- Holds and guides the snap-action contacts of a limit switch: 4 A, 250 V AC. 200,000 a year.
- Datum: plunger axis (y, forward), midway between the contacts; z up.
- Metal base: seats at z = -3.7, M2 threads at (±7, 18.3), a 2.5 mm locating hole 2.2 deep at (0, -7.5). Free space: 24 wide, y = -11.9 to 22.3.
- Lid: underside at z = 7.2, 1.1 thick, with 1.7 mm holes at (±8.7, 0) to fasten it by.
- Four brass terminals, 6 wide, 0.8 thick: legs at x = ±5.4, y = ±2.1 to ±2.9, down to z = -2.4; pads flush under the lid, out to y = ±11.6.
- Contact carrier: slides 0.5 mm along y. Stem 2.4 wide, 4.6 high; arms 14.2 across, which its springs spread by up to 0.2 each.
- Push rod: 3 mm, on the datum axis, slides 2.4 mm. Its return spring, 4.6 across, bears at y = 12.3.
- All moving parts are laid in from above.

The case must insulate, and place terminals, carrier and rod to each other. Flame-retardant glass-filled PBT suits live parts and takes up little moisture, so the guides keep their size. Moulded as an open tray, it lets every part drop in from above.

Four posts stand 2.55 mm apart and guide the 2.4 mm stem. The chamber is 15 mm wide, 0.4 mm clear of each arm, so the spreading arms cannot jam on its walls.

Slots 6.2 mm wide in posts and side walls hold the terminals' legs. Ledges 0.8 mm deep set the pads flush with the rim.

The rod lies in open-topped guides, 3.15 mm wide at the bottom, in two 1.2 mm walls. The rear one also carries the return spring.

Below, a 2.42 mm dowel locates the case, and two screws pass through posts at the other end. Two studs on the rim, moulded 1.6 mm thick and 2.8 mm long, are heat-staked over the lid, which needs no extra parts. The program shows them staked: they fill the lid's 1.7 mm holes and end in 2.6 mm heads.

CAD program (CadQuery, mm):

```python
"""Block case."""

import math

import cadquery as cq

FINE_DRAFT = 0.6
CASE_W, CASE_BACK, CASE_FRONT, CASE_WALL = 19.4, -11.7, 21, 1.2
CASE_FOOT = -3.7
CASE_FLOOR = -2.4
CASE_TOP = 7.2
LID_T = 1.1
CHAMBER_W = 15
RESET_Y = 12.3
CHAMBER_L = RESET_Y - CASE_BACK - 2 * CASE_WALL
BLOCK_SCREWS = [(-7, 18.3), (7, 18.3)]
DOWEL, DOWEL_D, DOWEL_DEEP = (0, -7.5), 2.5, 2.2
STUDS, STUD_HOLE, STUD_HEAD_D, STUD_HEAD_H = [(-8.7, 0), (8.7, 0)], 1.7, 2.6, 0.6
CONTACT_X = 5.4
CONTACT_GAP = 0.5
FIXED_H = 1
MOVING_H = 0.6
BRIDGE_T = 0.5
TERMINAL_W = 6
TERMINAL_T = 0.8
TERMINAL_BEND = 0.8
TERMINAL_END = 11.6
LEG_Y = CONTACT_GAP / 2 + BRIDGE_T / 2 + MOVING_H + FIXED_H
STEM_W = 2.4
CARRIER_H = 4.6
GUIDE_PLAY = 0.15
ROD_D = 3
YOKE_SEAT = (5.7, 8.4)


def across(y, z=0):
    """The upright plane at y; it faces -y."""
    return cq.Workplane("XZ", origin=(0, y, z))


def level(z):
    """The flat plane at z."""
    return cq.Workplane("XY", origin=(0, 0, z))


def block_plan():
    return (
        cq.Sketch()
        .push([(0, (CASE_BACK + CASE_FRONT) / 2)])
        .rect(CASE_W, CASE_FRONT - CASE_BACK)
        .reset()
        .vertices()
        .fillet(1.5)
    )


depth, guide = CASE_TOP - CASE_FLOOR, (ROD_D + GUIDE_PLAY) / 2


def pocket(outline):
    """A pocket from an outline on the floor, widening by the draft up to the case's top."""
    mouth = outline.offset2D(depth * math.tan(math.radians(FINE_DRAFT)), "intersection")[0]
    mouth = mouth.moved(cq.Location((0, 0, depth)))
    return cq.Workplane(obj=cq.Solid.makeLoft([outline, mouth], True))


case = level(CASE_TOP).placeSketch(block_plan()).extrude(CASE_FOOT - CASE_TOP, taper=FINE_DRAFT)

# contact chamber and spring chamber
chamber_y = CASE_BACK + CASE_WALL
spring_x, spring_y = CASE_W / 2 - CASE_WALL, CASE_FRONT - CASE_WALL
screw_x, screw_y = BLOCK_SCREWS[1][0] - 2.5, BLOCK_SCREWS[1][1] - 2.5
rooms = [
    [
        (-CHAMBER_W / 2, chamber_y),
        (CHAMBER_W / 2, chamber_y),
        (CHAMBER_W / 2, chamber_y + CHAMBER_L),
        (-CHAMBER_W / 2, chamber_y + CHAMBER_L),
    ],
    [
        (-spring_x, RESET_Y),
        (spring_x, RESET_Y),
        (spring_x, screw_y),
        (screw_x, screw_y),
        (screw_x, spring_y),
        (-screw_x, spring_y),
        (-screw_x, screw_y),
        (-spring_x, screw_y),
    ],
]
for points in rooms:
    outline = cq.Wire.makePolygon([cq.Vector(x, y, CASE_FLOOR) for x, y in points], close=True)
    case = case.cut(pocket(outline.fillet2D(0.5, outline.Vertices())))

# four posts guide the carrier and hold the terminals' legs
case = case.union(
    level(CASE_FLOOR)
    .rarray(STEM_W + GUIDE_PLAY + 2, 4.8, 2, 2)
    .rect(2, 2.6)
    .extrude(CARRIER_H, taper=FINE_DRAFT)
)
legs = (
    level(CASE_FLOOR)
    .rarray(2 * CONTACT_X, 2 * LEG_Y + TERMINAL_T, 2, 2)
    .rect(TERMINAL_W + 0.2, TERMINAL_T)
)
for outline in legs.vals():
    case = case.cut(pocket(outline))

# ledges for the terminals' pads, relieved at their bends
for end, drop in ((TERMINAL_END, TERMINAL_T), (LEG_Y + TERMINAL_T + TERMINAL_BEND, TERMINAL_T + TERMINAL_BEND)):
    case = case.cut(
        level(CASE_TOP)
        .rarray(2 * CONTACT_X, LEG_Y + end, 2, 2)
        .rect(TERMINAL_W + 0.3, end - LEG_Y + 0.3)
        .extrude(-drop)
    )

# the rod's two guides
guide_l = CASE_FRONT - YOKE_SEAT[1]
case = case.cut(across(CASE_FRONT).circle(guide).extrude(guide_l))
case = case.cut(
    across(CASE_FRONT)
    .polyline([(-guide, 0), (guide, 0), (guide + 0.1, CASE_TOP), (-guide - 0.1, CASE_TOP)])
    .close()
    .extrude(guide_l)
)

for x, y in BLOCK_SCREWS:
    case = case.cut(
        cq.Workplane(obj=cq.Solid.makeCone(1.1, 1.2, CASE_TOP - CASE_FOOT, cq.Vector(x, y, CASE_FOOT)))
    )

# a dowel places the block in the base
case = case.union(
    level(CASE_FOOT)
    .moveTo(*DOWEL)
    .circle(DOWEL_D / 2 - 0.04)
    .extrude(-(DOWEL_DEEP - 0.4))
    .faces("<Z")
    .edges()
    .chamfer(0.3)
)

# two studs, drawn as heat-staked over the lid; they are moulded straight
case = case.union(level(CASE_TOP).pushPoints(STUDS).circle(STUD_HOLE / 2).extrude(LID_T))
case = case.union(level(CASE_TOP + LID_T).pushPoints(STUDS).circle(STUD_HEAD_D / 2).extrude(STUD_HEAD_H))

result = case
```
